Two fixed posts carry the steering cranks of a small robot car, one crank on each. Heights are from the chassis plate's top.

1. The post stands between the plate and a deck whose underside is at 40 mm. Both are 2 mm sheet with 2.7 mm holes on the post's axis, and M2.5 x 8 screws are in stock.
2. The crank's sleeve is nylon, reamed to 5.00 mm and 8.4 mm outside. It reaches from 5.1 to 39.7 mm and must turn freely, with as little play as possible.
3. When a front wheel is knocked, two rods pull the crank sideways in the same direction, each with 53 N, at 22.4 and 29.9 mm.
4. No lubrication after assembly.
5. 200 a year.

The crank needs a smooth, round journal, so the post is turned, from 6061-T6. The journal is 4.96 mm, which leaves 0.04 mm of play in the reamed sleeve, and nylon runs dry on it.

A foot 8 mm across and 5 mm high holds the sleeve off the plate and gives the post a broad base. The whole length is 40 mm, so the post also spaces plate and deck.

Held at both ends, the post sees a bending moment of 37 x 22.4 = 830 N·mm under the two pulls. The solid journal has a section modulus of 12 mm³, so the stress is about 70 MPa, a quarter of the alloy's yield strength.

Each end is tapped M2.5, 7 mm deep. A screw 8 mm long passes 2 mm of sheet and uses 6 mm of that. The holes end 8.5 mm in, which leaves the middle solid where the bending is greatest.

The part in CadQuery (millimetres):

```python
"""Steering post."""

import cadquery as cq

FLOOR_Z = 21  # top of the chassis plate
DECK_Z = 61  # underside of the upper deck
FIT = 0.04  # off a turned post, bush or pilot in a reamed hole
POST_D = 5
POST_FOOT = 5

POST_L = DECK_Z - FLOOR_Z
POST = [(7.4, 0), (8, 0.3), (8, POST_FOOT), (POST_D - FIT, POST_FOOT), (POST_D - FIT, POST_L - 0.3), (POST_D - 0.6, POST_L)]
POST_TAP = 7

post = (
    cq.Workplane("XZ")
    .polyline([(0, 0), *[(d / 2, z) for d, z in POST], (0, POST_L)])
    .close()
    .revolve(360, (0, 0, 0), (0, 1, 0))
)
for d, depth in ((2.5, POST_TAP), (2.05, POST_TAP + 1.5)):
    post = post.cut(cq.Workplane("XY").circle(d / 2).extrude(depth))
    post = post.cut(cq.Workplane("XY").workplane(offset=POST_L - depth).circle(d / 2).extrude(depth))

result = post
```
